Tools are bolted to a robot's last axis through this adapter. Its outer face follows ISO 9409-1-50-4-M6: a 63 mm rim, a 31.5 mm recess, four M6 on a 50 mm circle and a 6 mm dowel hole 25 mm from the axis, 45° from the nearest M6. Its inner face sits 12 mm behind that, on a 58 mm reducer output with a centring recess 30 mm wide and 3 deep and eight M5 threads on a 46 mm circle, the first 22.5° from the dowel. It carries a 25 kg tool and 80 N m of peak torque. One per robot, 100 robots a year.

Two screw circles of nearly the same size share 12 mm of thickness, so thin walls remain between the holes. That calls for a strong steel: heat-treated 42CrMo4, turned, then drilled and tapped.

The M5 screws go in from the tool side. Their seats are 9 mm wide and 8 deep, which buries the heads and leaves 4 mm under them. The 22.5° offset keeps about 2 mm of steel between each seat and its neighbouring M6 or dowel hole.

At a modest 5 kN each, the eight screws hold 8 × 5,000 × 0.15 × 0.023 = 138 N m by friction, against 80.

A spigot 29.98 mm in diameter and 2.5 long centres the part in the reducer, 0.5 mm short of the recess floor. The M6 threads run right through for full depth.

The part in FreeCAD (millimetres):

```python
"""Tool flange. z runs toward the tool from the wrist's centre: the inner face lies at z = 88, the outer face at z = 100."""

import FreeCAD as App
import Part
from FreeCAD import Vector
from math import cos, radians, sin, tan


def turned(profile):
    """Revolves a profile of (diameter, z) or (diameter, z, chamfer) about Z."""
    points = chamfered(profile)
    face = Part.Face(Part.makePolygon(points + points[:1]))
    return face.revolve(Vector(0, 0, 0), Vector(0, 0, 1), 360)


def chamfered(profile):
    """The profile with each chamfer drawn as two points."""
    points, out = [Vector(p[0] / 2, 0, p[1]) for p in profile], []
    for k, (p, corner) in enumerate(zip(points, profile)):
        near = (points[k - 1], points[(k + 1) % len(points)])
        out += [p + (q - p).normalize() * corner[2] for q in near] if len(corner) > 2 else [p]
    return out


LEAD_IN = 0.5
DRILL_POINT = 140
REAM_STOCK = 0.2
CLEARANCE = {3: 3.4, 4: 4.5, 5: 5.5, 6: 6.6, 8: 9, 10: 11, 12: 13.5, 16: 17.5, 20: 22}
PRESS = 0.02


def ring(circle, z):
    """The places of a bolt circle (pcd, count, thread, start) at height z."""
    pcd, count, thread, start = circle
    angles = [radians(start + 360 * k / count) for k in range(count)]
    return [Vector(pcd / 2 * cos(a), pcd / 2 * sin(a), z) for a in angles]


def tapped(places, thread, depth):
    """Through holes, drawn at the thread's diameter."""
    return [Part.makeCylinder(thread / 2, depth, p - Vector(0, 0, depth)) for p in places]


def cleared(places, thread, depth, sink):
    """Clearance holes; the screws' heads bear at the mouths."""
    tools = []
    for p in places:
        hole = Part.makeCylinder(CLEARANCE[thread] / 2, depth + sink[1], p - Vector(0, 0, depth))
        head = Part.makeCylinder(sink[0] / 2, sink[1], p)
        tools += [hole, head]
    return tools


def reamed(place, d, depth):
    """A blind reamed hole with its drill point."""
    drill, floor = d - REAM_STOCK, -depth - 0.5
    tip = floor - drill / 2 / tan(radians(DRILL_POINT / 2))
    tool = turned([(0, 0), (d, 0), (d, -depth), (drill, -depth), (drill, floor), (0, tip)])
    return tool.translated(place)


WRIST = 100
WRIST_CARRIER = (58, 32)
WRIST_RECESS = (30, 3)
WRIST_OUTPUT_BOLTS = (46, 8, 5, 22.5)
J6_SEAT_X = 56
FLANGE_D, FLANGE_RECESS, FLANGE_BOLTS, FLANGE_DOWEL = 63, (31.5, 6), (50, 4, 6, 45), 6

OUTPUT_SPIGOT = (WRIST_RECESS[0] - PRESS, WRIST_RECESS[1] - 0.5)
J6_OUTPUT_X = J6_SEAT_X + WRIST_CARRIER[1]
FLANGE_T, FLANGE_BACK_X = WRIST - J6_OUTPUT_X, J6_OUTPUT_X - OUTPUT_SPIGOT[1]
TOOL_FLANGE = [(0, FLANGE_BACK_X), (OUTPUT_SPIGOT[0], FLANGE_BACK_X, LEAD_IN), (OUTPUT_SPIGOT[0], J6_OUTPUT_X), (FLANGE_D, J6_OUTPUT_X, LEAD_IN), (FLANGE_D, WRIST, LEAD_IN),
               (FLANGE_RECESS[0], WRIST, LEAD_IN), (FLANGE_RECESS[0], WRIST - FLANGE_RECESS[1]), (20, WRIST - FLANGE_RECESS[1]), (20, WRIST - 8), (0, WRIST - 8)]
DOWEL_PLACE = Vector(FLANGE_BOLTS[0] / 2, 0, WRIST)
FLANGE_HOLES = cleared(ring(WRIST_OUTPUT_BOLTS, WRIST - 8), 5, FLANGE_T - 8, sink=(9, 8))
FLANGE_FACE = tapped(ring(FLANGE_BOLTS, WRIST), 6, FLANGE_T) + [reamed(DOWEL_PLACE, FLANGE_DOWEL, 8)] + FLANGE_HOLES

result = turned(TOOL_FLANGE).cut(FLANGE_FACE)
Part.show(result)
```
